The cast base of a floor-mounted robot has hand openings through which fitters reach the cables. This part closes one of them and comes off for service.

- Opening: 80 wide by 110 high, corner radius 12. Its centre is the datum.
- Six M6 threads in the casting, at 51 to each side and at heights −66, 0 and +66.
- The machined seat around the opening is flat and 160 high, from 82 below the datum to 78 above it. It narrows from 128 wide at the bottom to 123 at the top, with upper corners of radius 10.
- A rubber gasket, 1 mm thick and squeezed to 0.8, lies between.
- Coolant jets and swarf outside, IP65. No other load.
- Two per robot, 600 a year.

The part only has to press a gasket evenly and keep water out, so a flat plate is enough. I cut it by laser from 3 mm mild steel and paint it; there is nothing to bend or mill.

It measures 122 × 152, which stays on the seat and leaves a border of 21 mm all round the opening. The screws run close to the middle of that border, with gasket on both sides of each hole. The corners have a radius of 10 to follow the seat.

The six holes are 6.6 mm, normal clearance for M6, so the plate finds its place on a cast base without fitting. The plate has no inner features and is the same from both faces, so it cannot be fitted wrongly.

The part in build123d (millimetres):

```python
"""Access plate."""

import math
from build123d import *

PLATE = 3
CLEARANCE = {3: 3.4, 4: 4.5, 5: 5.5, 6: 6.6, 8: 9, 10: 11, 12: 13.5, 16: 18}


def grid_of(xs, ys):
    return [(x, y) for x in xs for y in ys]


def oblong(x0, x1, y0, y1, radius=0):
    return [(x0, y0, radius), (x1, y0, radius), (x1, y1, radius), (x0, y1, radius)]


def centred(width, height, radius=0):
    return oblong(-width / 2, width / 2, -height / 2, height / 2, radius)


def top(z, x=0, y=0):
    return Plane((x, y, z), (1, 0, 0), (0, 0, 1))


ACCESS_PLATE = centred(122, 152, 10)
ACCESS_SPOTS = grid_of((-51, 51), (-66, 0, 66))


def outline(corners):
    """A sketch on XY from its corners."""
    points = [Vector(c[0], c[1]) for c in corners]
    runs = []
    for k, (p, corner) in enumerate(zip(points, corners)):
        radius = corner[2] if len(corner) > 2 else 0
        u, v = (points[k - 1] - p).normalized(), (points[(k + 1) % len(points)] - p).normalized()
        half = math.radians(u.get_angle(v)) / 2
        reach = radius / math.tan(half) if radius > 0 else -radius
        crown = p + (u + v).normalized() * (radius / math.sin(half) - radius) if radius > 0 else None
        runs.append((p + u * reach, crown, p + v * reach))
    edges = []
    for (a, crown, b), (following, _, _) in zip(runs, runs[1:] + runs[:1]):
        if (b - a).length > 1e-6:
            edges.append(Edge.make_three_point_arc(a, crown, b) if crown else Edge.make_line(a, b))
        if (following - b).length > 1e-6:
            edges.append(Edge.make_line(b, following))
    face = Face(Wire(edges))
    return face if face.normal_at().Z > 0 else -face


def disc(diameter, x=0, y=0):
    return Face(Wire.make_circle(diameter / 2, top(0, x, y)))


def prism(face, sketch, start, end):
    return Solid.extrude(face.offset(start) * (outline(sketch) if isinstance(sketch, list) else sketch), face.z_dir * (end - start))


def rods(face, spots, diameter, start, end):
    return [prism(face, disc(diameter, *spot), start, end) for spot in spots]


def cut(*tools):
    add(list(tools), mode=Mode.SUBTRACT)


def drill(face, spots, diameter, start, end):
    cut(*rods(face, spots, diameter, start, end))


def blank(corners, spots, size, thickness=PLATE):
    extrude(outline(corners), thickness)
    drill(Plane.XY, spots, CLEARANCE[size], 0, thickness)


with BuildPart() as plate:
    blank(ACCESS_PLATE, ACCESS_SPOTS, 6)

result = plate.part
```
